Inside the hollow base of a robot arm, a cable harness of 31 mm diameter must be held where its free coil begins; beyond that point it twists 170° each way. The base's flat roof offers two screw holes for M6 screws that come down from above and reach 7 mm below the roof. They lie 42.4 mm to the right of the vertical base axis and 24.5 mm to either side of the centre line. A Ø66 cable hole surrounds the axis. The harness must run level, across that centre line, about 93 mm from the axis and 123 mm below the roof, in a bought clip with one M5 screw. The clip's foot is 18.1 mm from the harness centre and its screw 26.5 mm above it. The base wall comes no closer to the axis than 118 mm over a width of 80 mm. It is dry inside; 1,200 are needed a year.

The harness hangs well below the only place to screw to, so I make an angle: one leg flat on the roof, one hanging down. It is laser cut from 4.76 mm S235, bent once, tapped, tumbled and painted.

The M6 screws reach only 7 mm below the roof, too little for sheet and nuts, so the sheet itself is tapped. Its thickness gives almost five turns of M6 and six of M5.

The roof leg starts 35 mm from the axis, 2 mm clear of the cable hole. The hanging leg's outer face stands at 116 mm, inside the wall's 118. The clip goes on its inner face, at 111.2 mm, which puts the harness centre at 93 mm. The clip's screw is 96 mm below the roof, and the leg runs on to 134 mm, 11 mm past the harness centre, so that it backs the clip's whole foot; only the round of the clip hangs lower. A width of 68 mm takes both M6 threads with metal beside them.

The model, in FreeCAD:

```python
"""Base bracket.

The origin lies on the vertical base axis, level with the roof leg's underside, so the roof is at z = 4.76.
x points to the right, toward the hanging leg, and z up.
"""

import math
import FreeCAD as App
import Part
from FreeCAD import Vector


def polar(radius, angle):
    return radius * math.cos(math.radians(angle)), radius * math.sin(math.radians(angle))


BRACKET_T = 4.76
ROOF_CIRCLE = 98  # the circle round the base axis on which the two M6 screws stand
BEND_K = 0.38  # every bend has an inside radius of one thickness


def bend_line(face, thickness):
    """Where a right-angled bend lies in the flat, for its flange's outer face to stand there."""
    return face - 2 * thickness + math.pi / 4 * thickness * (1 + BEND_K)


BASE_BEND = bend_line(116, BRACKET_T)

zone = math.pi / 2 * BRACKET_T * (1 + BEND_K)
pivot = Vector(BASE_BEND - zone / 2, -34, -BRACKET_T)
inner, outer = pivot.x + BRACKET_T, pivot.x + 2 * BRACKET_T  # faces of the hanging leg
bottom = pivot.z - (130 - zone / 2)


def on_bend(radius):
    """The middle of a bend's arc."""
    x, z = polar(radius, 45)
    return pivot + Vector(x, 0, z)


# The bent sheet, seen from the side
p1 = Vector(35, -34, 0)
p2 = Vector(35, -34, BRACKET_T)
p3 = Vector(pivot.x, -34, BRACKET_T)
p4 = Vector(outer, -34, pivot.z)
p5 = Vector(outer, -34, bottom)
p6 = Vector(inner, -34, bottom)
p7 = Vector(inner, -34, pivot.z)
p8 = Vector(pivot.x, -34, 0)
profile = Part.Wire([
    Part.LineSegment(p1, p2).toShape(),
    Part.LineSegment(p2, p3).toShape(),
    Part.Arc(p3, on_bend(2 * BRACKET_T), p4).toShape(),
    Part.LineSegment(p4, p5).toShape(),
    Part.LineSegment(p5, p6).toShape(),
    Part.LineSegment(p6, p7).toShape(),
    Part.Arc(p7, on_bend(BRACKET_T), p8).toShape(),
    Part.LineSegment(p8, p1).toShape(),
])
piece = Part.Face(profile).extrude(Vector(0, 68, 0))

# Round the corners at the free ends of both legs
ends = [e for e in piece.Edges
        if abs(abs(e.CenterOfMass.y) - 34) < 0.01
        and (abs(e.CenterOfMass.x - 35) < 0.01 or abs(e.CenterOfMass.z - bottom) < 0.01)]
piece = piece.makeFillet(5, ends)

# Two M6 holes in the roof leg, one M5 hole for the clip in the hanging leg
holes = [Part.makeCylinder(6 / 2, BRACKET_T + 2, Vector(*polar(ROOF_CIRCLE / 2, angle), -1))
         for angle in (-30, 30)]
clip_z = pivot.z - (92 - zone / 2)
holes.append(Part.makeCylinder(5 / 2, BRACKET_T + 2, Vector(inner - 1, 0, clip_z), Vector(1, 0, 0)))

result = piece.cut(holes).removeSplitter()
Part.show(result)
```
